On a short mast above a drone's tail sits a satellite receiver with a compass. Its dish-shaped base exists; the lid does not. Heights are from the base's rim, and the centre is the mast's axis.

- The rim is 68 mm across. Just inside it, a locating ring 65.6 mm across stands 1.5 mm high.
- The receiver's board is 38 x 38 mm, level with the rim. Its 25 x 25 mm ceramic antenna reaches 4 mm above.
- Two 2.2 mm tapping screws come up through the base, 25 mm to either side of the centre, and reach 4.5 mm above the rim.
- The antenna must see the whole sky through the lid, and the lid may add nothing magnetic near the compass.
- Sun, dust and propeller wash; no mechanical load worth counting.
- 60 a year.

Radio transparency comes first, which rules out metal and any paint with metal in it. Sintered PA12 suits 60 lids a year without a mould, and it gets a metal-free paint.

The lid is a shallow cap, 68 mm across to finish flush with the rim, and 7 mm high. With a 0.9 mm wall its ceiling is at 6.1 mm, so 2.1 mm of air remains over the antenna. The inside is 66.2 mm across and drops over the locating ring with 0.3 mm all round. A 3.5 mm radius softens the top edge.

Two 6 mm posts take the screws from below, which leaves the top unbroken. They begin 22 mm from the centre, outside the board's 19 mm. Their 1.7 mm holes are 5.5 mm deep, so the screws cut their own thread and stop 1 mm short of the end. Ordinary tapping screws are hardened steel, which is magnetic, and these stand only 25 mm from the centre, close to the compass. So the lid takes screws of A4 stainless steel, which is almost non-magnetic and still hard enough to cut a thread in nylon; A2 turns slightly magnetic when a screw is cold-formed from it.

CAD program (OpenSCAD, mm):

```openscad
// Puck cover.

$fn = 192;

PILOT_HOLE = 1.7;  // for a 2.2 tapping screw, of A4 stainless steel for the compass's sake
PUCK_D = 68;
PUCK_UP = 7;
PUCK_SCREWS = 25;

r = PUCK_D / 2;
rounding = 3.5;
wall = 0.9;
eps = 0.01;

// A place and its mirror image.
module both(x, y) {
    for (side = [-1, 1])
        translate([side * x, y, 0])
            children();
}

// A disc from z = bottom to z = up, with its top edge rounded.
module puck(r, up, rounding, bottom = 0) {
    rotate_extrude()
        hull() {
            translate([0, bottom])
                square([r, up - rounding - bottom]);
            square([r - rounding, up]);
            translate([r - rounding, up - rounding])
                intersection() {
                    circle(rounding);
                    square(rounding);
                }
        }
}

difference() {
    union() {
        difference() {
            puck(r, PUCK_UP, rounding);
            puck(r - wall, PUCK_UP - wall, rounding - wall, bottom = -eps);
        }
        both(PUCK_SCREWS, 0)
            cylinder(d = 6, h = PUCK_UP - 0.5);
    }
    both(PUCK_SCREWS, 0)
        translate([0, 0, -eps])
            cylinder(d = PILOT_HOLE, h = PUCK_UP - 1.5 + eps);
}
```
